Design the lid for the steel case of a rack power module. Datum: middle of the case's front edge, x to the right, y back.

- The case is a tray 132 mm wide and 290.5 mm long. The lid rests on tabs with M3 threads at x ±60.7 for y 37.5, 123.5 and 220.5; at (−54, 6.5) and (39, 6.5); and at x ±58, y 285.
- When the module slides in, a shelf lip passes 1 mm above the tabs' top face, across the full width. Nothing on the lid may touch it.
- Two latch levers swing up through the lid's plane, within 4.1 mm of each side edge, from the front edge back to y 14.
- The left fan's frame, x −48.5 to −8.5 and y 2 to 30, stays uncovered.
- Indoors; no 12.5 mm ball may enter the case.
- 200,000 a year.

With only 1 mm under the shelf's lip, I make the lid a flat sheet of 0.8 mm galvanised steel, which leaves 0.2 mm. Raised screw heads would hit the lip, so all ten holes are countersunk. The cone for a 5 mm head is 0.55 mm deep and leaves a 0.25 mm land round a 3.9 mm hole.

The sheet covers the tray edge to edge, 132 × 290.5 mm, and needs no folds, because the tray's own walls and tabs hold it flat. At each front corner a slot 4.5 mm wide and 20.5 mm long, open to the front and side, lets the lever through with 0.4 mm beside it. The window over the left fan is 41 × 28.5 mm; the frame below fills it to within 0.5 mm, so no ball gets in.

A progressive die pierces, countersinks and blanks it, which suits 200,000 a year.

The part in OpenSCAD (millimetres):

```openscad
// Cover. y counts from 4.5 mm ahead of the case's front edge, so that edge is at y = 4.5; z = 0 is the underside, on the tabs.

$fn = 96;

WIDTH = 132;
FRONT = 4.5;
REAR = 295;
COVER_T = 0.8;
SIDE = WIDTH / 2;
TAB_X = SIDE - 5.3;
TAB_YS = [42, 128, 225];
FRONT_TAB_Y = 11;
FRONT_TAB_XS = [-54, 39];  // the right one stands beside the right fan, whose frame ends at x 32.5
FAN_WINDOW = [-49, 6.5, -8, 35];
CLAW_SLOT = [4.5, 25];
CSK_D = 5;
CSK_HOLE = 3.9;
PANEL_SCREW_Y = 289.5;
PANEL_TAB_X = 58;

SIDE_TABS = [for (s = [-1, 1], y = TAB_YS) [s * TAB_X, y]];
FRONT_TABS = [for (x = FRONT_TAB_XS) [x, FRONT_TAB_Y]];
PANEL_TABS = [for (s = [-1, 1]) [s * PANEL_TAB_X, PANEL_SCREW_Y]];
COVER_SCREWS = concat(SIDE_TABS, FRONT_TABS, PANEL_TABS);

x0 = FAN_WINDOW[0];
y0 = FAN_WINDOW[1];
x1 = FAN_WINDOW[2];
y1 = FAN_WINDOW[3];

eps = 0.01;

// Through hole with a 90 degree countersink in the top face
module csk_hole() {
    translate([0, 0, -eps])
        cylinder(h = COVER_T + 2 * eps, d = CSK_HOLE);
    translate([0, 0, COVER_T - CSK_D / 2])
        cylinder(h = CSK_D / 2 + eps, r1 = 0, r2 = CSK_D / 2 + eps);
}

module cover() {
    difference() {
        translate([-SIDE, FRONT, 0])
            cube([WIDTH, REAR - FRONT, COVER_T]);

        translate([x0, y0, -eps])
            cube([x1 - x0, y1 - y0, COVER_T + 2 * eps]);

        for (x = [-SIDE - eps, SIDE - CLAW_SLOT[0]])
            translate([x, FRONT - eps, -eps])
                cube([CLAW_SLOT[0] + eps, CLAW_SLOT[1] - FRONT + eps, COVER_T + 2 * eps]);

        for (p = COVER_SCREWS)
            translate(p)
                csk_hole();
    }
}

cover();
```
